Two batteries ride in an open holder on the outside of each lower beam of a vineyard robot. Each battery is 210 mm along the beam, 206 mm deep and 262 mm high, and weighs 8.6 kg. The beam offers three M8 threads at 200 mm pitch, 750 mm above ground; its underside is at 690 mm. The batteries must sit wholly below the beam, with at least 300 mm left under the holder. They are lifted out toward the alley after a rise of no more than 160 mm. A 25 mm lashing strap passes round holder and batteries. Separate end plates, welded on later, close the two ends. Rain must not matter, and low weight does. The order is 40 a year.

One folded U does most of the work: a tall wall that hangs on the beam, a floor, and a low outer wall. It is 2 mm aluminium 5052, which folds well, resists rain and can be welded to the end plates. It is laser-cut and folded twice, the low wall first; at 40 a year a pressing tool would not pay.

- Length 430 mm: two batteries with a 1 mm gap take 421 mm, which leaves room for soft end pads.
- Depth 222 mm outside: 218 mm inside for the 206 mm batteries.
- Tall wall 405 mm: with the floor 370 mm above ground, its 9 mm holes lie 380 mm up, level with the beam's threads. The outer two are close to the end plates, which carry the floor's load up.
- Low wall 150 mm: it retains the batteries, yet they clear it after a 152 mm lift.

A 31 × 6 mm slot in the tall wall, level with the battery tops, lets the lashing through.

Once the end plates are on, the holder is a tub, and without an outlet rain could stand 148 mm deep round the batteries. So each end of the floor has two drain notches, 20 mm wide and 8 mm deep, 15 mm in from the walls. The batteries end 4.5 mm short of the end plates, so that much of each notch's depth stays uncovered; the soft pads in that gap must end well above the floor, and the end plates' welds must leave the notches open.

The model, in build123d:

```python
"""Tray. The tall wall, at -y, hangs on the lower beam; z = 0 is the floor's underside, 370 mm above ground."""

from build123d import *

EDGE_BREAK = 0.3  # on the cut edges that a hand meets, where a piece is too large to tumble
BEAM_TUBE = (120, 60, 2)
CLEARANCE = {3: 3.2, 4: 4.5, 5: 5.5, 6: 6.6, 8: 9, 10: 11, 12: 13}  # holes for screws
BEAM_LOW = 690
BEAM_TOP = BEAM_LOW + BEAM_TUBE[0]
BEAM_Z = (BEAM_LOW + BEAM_TOP) / 2
TRAY_LENGTH = 430
TRAY_DEPTH = 222
TRAY_LOW = 370
TRAY_LIP, TRAY_BACK, TRAY_T, TRAY_R = 150, 405, 2, 4
TRAY_BOLTS = (-200, 0, 200)  # the outer ones stand beside the end plates, which carry the floor
BATTERY = (210, 206, 262)
LASHING = (25, 1.5)
TRAY_DRAIN = (8, 20, 15)  # notches in the floor's ends, which the end plates' welds leave open: depth, width, distance from the walls


def border_of(faces):
    """The edges round these faces, without their round holes."""
    edges = [edge for face in faces for edge in face.edges()]
    return [edge for edge in edges if edges.count(edge) == 1 and not edge.is_closed]


def cut_edges(piece, thickness):
    """Where the broad faces of a plate or a folded sheet meet its narrow, cut sides."""
    return border_of(face for face in piece.faces() if 2 * face.area > thickness * sum(edge.length for edge in face.edges()))


def channel_section(width, left, right, t, r):
    """A U in the yz plane, standing on z = 0 and centred on y."""
    with BuildSketch(Plane.YZ) as section:
        high = max(left, right)
        Rectangle(width, high, align=(Align.CENTER, Align.MIN))
        fillet(section.vertices().group_by(Axis.Y)[0], r + t)
        with Locations((0, t)):
            RectangleRounded(width - 2 * t, 2 * high, r, align=(Align.CENTER, Align.MIN), mode=Mode.SUBTRACT)
        with Locations((-width / 2, left), (width / 2, right)):
            Rectangle(4 * t, high, align=(Align.CENTER, Align.MIN), mode=Mode.SUBTRACT)
    return section.sketch


TRAY_SLOT, TRAY_SLOT_Z = (LASHING[0] + 6, 6), TRAY_T + BATTERY[2] + LASHING[1] / 2
TRAY_HOLES = [(x, BEAM_Z - TRAY_LOW, CLEARANCE[8]) for x in TRAY_BOLTS]
DRAIN_Y = TRAY_DEPTH / 2 - TRAY_T - TRAY_DRAIN[2] - TRAY_DRAIN[1] / 2
TRAY_DRAINS = [(i * TRAY_LENGTH / 2, j * DRAIN_Y) for i in (-1, 1) for j in (-1, 1)]

with BuildPart() as tray:
    extrude(channel_section(TRAY_DEPTH, TRAY_BACK, TRAY_LIP, TRAY_T, TRAY_R), TRAY_LENGTH / 2, both=True)
    with BuildSketch(Plane.XZ.offset(TRAY_DEPTH / 2)):
        for x, z, d in TRAY_HOLES:
            with Locations((x, z)):
                Circle(d / 2)
        with Locations((0, TRAY_SLOT_Z)):
            SlotOverall(*TRAY_SLOT)
    extrude(amount=-TRAY_T, mode=Mode.SUBTRACT)
    with BuildSketch():
        with Locations(*TRAY_DRAINS):
            RectangleRounded(2 * TRAY_DRAIN[0], TRAY_DRAIN[1], 3)  # its outer half lies past the floor's end
    extrude(amount=TRAY_T, mode=Mode.SUBTRACT)
    chamfer(cut_edges(tray, TRAY_T), EDGE_BREAK)

result = tray.part
```
